An earthing contact inside a gas tank slides on two rods through fixed guide tubes. At either end of its stroke a steel disc on each rod must be stopped softly at the tube's end.

- Tube: 18 mm outside. It stands out 8 to 8.6 mm beyond its seat, which is a 26 mm shoulder at one end and a shaft circlip at the other.
- Disc: 28 mm across. Its normal stroke ends at least 15.5 mm from the seat; only an overrun should touch.
- Blow: 2 kg at up to 2 m/s, shared by two buffers.
- The disc must never reach the tube.
- Must stay on the tube without help.
- Dry SF6; 2,400 a year.

Each buffer has to absorb ½ × 2 × 2² / 2 = 2 J. I choose a plain ring of polyurethane at 95 Shore A, moulded to shape, which is hard enough to stop the disc in a short way.

The ring is 15 mm high, so the disc normally ends at least 0.5 mm clear of it and the rubber isn't loaded at rest. It is 26 mm across, as wide as the shoulder. Its area is 290 mm²; to stop 2 J within 2 mm takes a mean force of 1 kN, or 3.4 MPa. The tube ends at least 6.4 mm below the ring's face, so there is ample way left before metal meets metal.

The bore is 17.5 mm on an 18 mm tube. The ring is pushed on, and its own grip holds it. Both ends are the same, so it can't be fitted the wrong way round.

The part in OpenSCAD (millimetres):

```openscad
// Bridge buffer.

$fn = 96;

GUIDE_D = 18;
GUIDE_COLLAR = [26, 9];
BUMPER_H = 15;

eps = 0.01;

difference() {
    cylinder(h = BUMPER_H, d = GUIDE_COLLAR[0]);
    translate([0, 0, -eps])
        cylinder(h = BUMPER_H + 2 * eps, d = GUIDE_D - 0.5);
}
```
